A folding drone arm is held open by a hook on the arm. The hook must be drawn tight by hand, and must then stay tight through vibration. Design the lever that does this.

Datum: the lever's axis, and the mid-plane of two fixed ears. The ears lie 5.3 to 12 mm either side of the mid-plane and are bored 12 mm in line. The hook, 10 mm wide, runs between them and seats round an 8 mm bar. It pivots 30 mm away, toward the arm. Closing must draw it in by at least 0.8 mm, up to a pull of 2.7 kN.

Two stop faces lie 13 mm from the axis on the joint's side, one on the arm and one on the fixed half. Both are within 12 to 16 mm of the mid-plane. The arm's stop lies 49 to 56 mm from the axis toward the arm, the fixed half's 4 to 29 mm from it the other way. Use them for the shut and open positions. Hand force: under 70 N. Outdoors, with fertiliser. 120,000 a year.

2.7 kN on an 8 mm bar, with sliding under load, calls for hard steel that resists fertiliser. I use 420 stainless, investment cast because handle, heel and shaft are one awkward shape. It is hardened, then ground on the journals and the bar. Its resistance is only moderate: chlorides in fertiliser pit it, so the lever must be rinsed after work.

The shaft is 11.95 mm in the 12 mm ears. Between them it narrows to an 8 mm waist, 1.9 mm off centre. Turning the lever 66° draws the hook in by about 0.84 mm and stops 8° past dead centre, so the pull holds the lever shut.

With the load carried at the ears' centres, 17.3 mm apart, the waist sees 2,700 x (17.3/4 − 10/8) = 8,300 N mm. Over 50 mm³ that is 165 MPa, far below the hardened steel's yield.

The handle, 4 mm thick and 96 mm long, lies just outside one ear. Its edge lands on the arm's stop when shut; a heel lands on the other stop when open. I estimate 55 N at the finger plate, to be tested. That is with the bar and journals greased, at a friction of about 0.14. At 0.2 it already passes 70 N, and dry metal is worse, so they must be greased at assembly and kept greased. A groove at the far end takes a retaining clip.

The model, in CadQuery:

```python
"""Lock lever. Origin on its shaft. The handle runs beside the hook and is cranked out to a finger plate; it takes an estimated 55 N to shut, greased."""

import math
import cadquery as cq


def sin(a):
    return math.sin(math.radians(a))


def cos(a):
    return math.cos(math.radians(a))


def polar(r, a):
    return (r * cos(a), r * sin(a))


EAR = (5.3, 12)
LATCH_Y = -39
LEVER_HUB = 17
LEVER_SHAFT = 12
LEVER_WAIST = 8
OVER_CENTRE = 8
LEVER_OPEN = 66
LEVER_L, LEVER_Z, LEVER_TOP, LEVER_END, LEVER_STOP, CLIP_GROOVE, CLIP_Z = 96, (12.3, 16.3), 23, -15.5, -26, 9, (-13.6, -12.3)
RUNNING_FIT, GRIND_STOCK = 0.05, 0.4


def post(d, z0, z1, at=(0, 0)):
    """A round post, d across, from z0 up to z1."""
    return cq.Workplane("XY", origin=(*at, z0)).circle(d / 2).extrude(z1 - z0)


LEVER_THROW = (LEVER_SHAFT - RUNNING_FIT - LEVER_WAIST) / 2 - 0.05
WAIST = polar(LEVER_THROW, 180 + OVER_CENTRE)
machined = True

stock, edge, (low, high) = 0 if machined else 2 * GRIND_STOCK, LEVER_STOP - LATCH_Y, LEVER_Z
heel_length = math.hypot(-10, edge - 3)
LEVER_HEEL = polar(heel_length, math.degrees(math.atan2(edge - 3, -10)) + LEVER_OPEN)

# Shaft, with its eccentric waist and clip groove
clip_groove = (
    cq.Workplane("XY", origin=(0, 0, CLIP_Z[0]))
    .circle(LEVER_SHAFT)
    .circle(CLIP_GROOVE / 2)
    .extrude(CLIP_Z[1] - CLIP_Z[0])
)
shaft = (
    post(LEVER_SHAFT - RUNNING_FIT + stock, LEVER_END, low)
    .cut(post(2 * LEVER_SHAFT, -EAR[0] - 0.3, EAR[0] + 0.3))
    .union(post(LEVER_WAIST + stock, -EAR[0] - 1, EAR[0] + 1, WAIST))
    .cut(clip_groove)
)

# Heel
heel = (
    cq.Workplane(cq.Plane(origin=(0, 0, low), xDir=(*LEVER_HEEL, 0), normal=(0, 0, 1)))
    .polyline([(0, -6), (heel_length, -3), (heel_length, 3), (0, 6)])
    .close()
    .extrude(high - low)
    .union(post(6, low, high, LEVER_HEEL))
)

# Handle: corners (x, y, radius)
corners = [
    (4, -7, 0),
    (23, edge - 7, 10),
    (58, edge - 7, 10),
    (75, -5, 6),
    (LEVER_L, -5, 1),
    (LEVER_L, 1, 3),
    (78, 1, 6),
    (61, edge, 12),
    (12, edge, 15),
    (-2, 7.5, 0),
]
handle = (
    cq.Workplane("XY", origin=(0, 0, low))
    .polyline([(x, y) for x, y, radius in corners])
    .close()
    .extrude(high - low)
)
for x, y, radius in corners:
    if radius:
        corner = cq.selectors.NearestToPointSelector((x, y, (low + high) / 2))
        handle = handle.edges("|Z").edges(corner).fillet(radius)

# Finger plate
plate = (
    cq.Workplane("XZ", origin=(LEVER_L - 9, -2, (low + 1 + LEVER_TOP) / 2))
    .rect(16, LEVER_TOP - low - 1)
    .extrude(3)
    .edges("|Y")
    .fillet(2)
)

result = (
    shaft
    .union(post(LEVER_HUB, low, LEVER_TOP))
    .union(heel)
    .union(handle)
    .union(plate)
)
```
